A servo motor sits across a robot's fork, inside an opening in one cheek, and drives a belt outside that cheek. This part carries the motor and the front bearing of its shaft.

The datum is the motor's axis on the cheek's outer face; heights run outward.

- The opening is 88 mm wide. The motor's body, 82 mm across, goes in, but its 104 mm flange, 5 mm thick, does not.
- The flange's outer face is to lie 10 mm up. It has a 70 mm centring bore and four 4.5 mm holes on a 94 mm circle, at 45 degrees to the fork.
- The cheek has M5 threads 62 mm to each side along the fork and 12 mm across. Their screws are 10.9, with washers 15 mm across and 2 mm thick.
- Bearing: 20 x 42 x 12 mm, centred 20 mm up. A shaft hub 57 mm across turns below it.
- The pulley starts 29 mm up. The belt pulls with up to 320 N along the fork and needs about 1 mm of adjustment.
- The cover leaves 58 mm to each side across the fork.
- 120 a year.

Because the flange is wider than the opening, it must hang outside the cheek. The part is therefore a bridge: a 10 mm plate on two feet 10 mm high, 110 mm apart inside, with the 104 mm flange between them.

The piece is milled from 6061-T6 plate in two set-ups. Motor pilot and bearing seat must share one axis, so both open toward the cheek and are cut in the same set-up. A 3 mm boss fits the motor's 70 mm bore. A 54 mm boss on the outside holds the bearing against a lip and ends 28 mm up, 1 mm before the pulley. A 60 mm recess clears the turning hub.

The outline is 142 mm long and 104 mm wide at the middle, narrowing toward the feet, which fits under the cover.

The four mounting holes are 7.5 mm for M5 screws, so the whole bridge slides 1.25 mm either way to tension the belt. Friction holds it: four screws at 9 kN and 0.15 give 5.4 kN, against 320 N of pull. The thick washers must not be left out: an 8.5 mm head alone barely covers a 7.5 mm hole, and would sink into the aluminium.

CAD program (build123d, mm):

```python
"""Pitch motor bridge. z = 0 is the plate's inner face, 10 above the cheek, and z runs inward: a height h in the brief is z = 10 - h."""

import math
from collections import namedtuple
from build123d import *

def polar(radius, degrees):
    return radius * math.cos(math.radians(degrees)), radius * math.sin(math.radians(degrees))


def bolt_circle(count, diameter, z, start=0):
    return [(*polar(diameter / 2, start + k * 360 / count), z) for k in range(count)]


def corners(dx, dy, z, x=0, y=0):
    return [(x + i * dx, y + j * dy, z) for i in (-1, 1) for j in (-1, 1)]


def level(points, z):
    return [(p[0], p[1], z) for p in points]


BEARING_PLAY = 0.025  # H7 seats, in which the outer rings are bonded
Z = Vector(0, 0, 1)
UP = (Align.CENTER, Align.CENTER, Align.MIN)
Family = namedtuple("Family", "name stator gap rotor ends housing flange pcd screws screw hub hub_pcd hub_screw stub bearing through liner brake brake_length brake_pcd brake_screw ring")
SMALL = Family("small", 70, 52, 40, 5, 82, 104, 94, 4, 4, 57, 49, 3, 35, 47, 27, 25, 68, 22, 60, 3, 48)  # the motor's sizes
MOTOR_PILOT = 3
BRIDGE_PLATE, BRIDGE_FOOT, BRIDGE_BOSS, BRIDGE_BEARING = 10, 10, 18, (20, 42, 12)  # front bearing of the pitch motor
BRIDGE_SCREWS = corners(62, 12, -BRIDGE_PLATE)


def mirrored(half):
    """A whole outline from its half at +y, which runs toward -x."""
    return [*half, *[(p[0], -p[1], *p[2:]) for p in half[::-1] if p[1]]]


def outline(points):
    """A face within corners (x, y) or (x, y, corner radius)."""
    spots = [Vector(p[0], p[1]) for p in points]
    if sum(a.cross(b).Z for a, b in zip(spots, spots[1:] + spots[:1])) < 0:
        return outline(points[::-1])
    turns = []
    for k, spot in enumerate(spots):
        radius = points[k][2] if len(points[k]) > 2 else 0
        back, on = (spots[k - 1] - spot).normalized(), (spots[(k + 1) % len(spots)] - spot).normalized()
        half = math.radians(back.get_angle(on)) / 2
        leg = radius / math.tan(half)
        turns.append((spot + back * leg, spot + (back + on).normalized() * (radius / math.sin(half) - radius), spot + on * leg) if radius else (spot,))
    edges = []
    for turn, following in zip(turns, turns[1:] + turns[:1]):
        if len(turn) == 3:
            edges.append(Edge.make_three_point_arc(*turn))
        if (following[0] - turn[-1]).length > 1e-5:
            edges.append(Edge.make_line(turn[-1], following[0]))
    return Face(Wire(edges))


def boss(points, out, diameter, height, mode=Mode.ADD):
    with Locations(*[Plane(p, z_dir=out) for p in points]):
        Cylinder(diameter / 2, height, align=UP, mode=mode)


def bore(points, out, diameter, depth):
    """Holes that start at `points` on a face that looks along `out`."""
    boss(points, -out, diameter, depth, Mode.SUBTRACT)


def block(x0, x1, y0, y1, z0, z1, mode=Mode.ADD):
    with Locations(((x0 + x1) / 2, (y0 + y1) / 2, (z0 + z1) / 2)):
        Box(abs(x1 - x0), abs(y1 - y0), abs(z1 - z0), mode=mode)


def slab(face, z0, z1, plane=Plane.XY, mode=Mode.ADD, taper=0):
    """Extrudes a sketch from z0 to z1 along the normal of `plane`."""
    extrude(plane.offset(z0) * face, amount=abs(z1 - z0), dir=plane.z_dir * math.copysign(1, z1 - z0), taper=taper, mode=mode)


f, (journal, seat, width), (x, y, _) = SMALL, BRIDGE_BEARING, BRIDGE_SCREWS[-1]
plan = outline(mirrored([(x + 9, y + 9, 6), (42, f.flange / 2, 25), (-42, f.flange / 2, 25), (-x - 9, y + 9, 6)]))
with BuildPart() as bridge:
    slab(plan, -BRIDGE_PLATE, BRIDGE_FOOT)
    block(7 - x, x - 7, -60, 60, 0, BRIDGE_FOOT, Mode.SUBTRACT)  # two feet stay
    boss([(0, 0, 0)], Z, f.stator, MOTOR_PILOT)
    boss([(0, 0, 0)], -Z, seat + 12, BRIDGE_BOSS)
    for diameter, depth in ((f.hub + 3, 4), (seat + BEARING_PLAY, 4 + width), (seat - 8, BRIDGE_BOSS)):
        bore([(0, 0, MOTOR_PILOT)], Z, diameter, MOTOR_PILOT + depth)
    bore(bolt_circle(f.screws, f.pcd, 0, 45), Z, f.screw, BRIDGE_PLATE)
    bore(level(BRIDGE_SCREWS, BRIDGE_FOOT), Z, 7.5, BRIDGE_FOOT + BRIDGE_PLATE)  # wide, so that the belt can be tightened

result = bridge.part
```
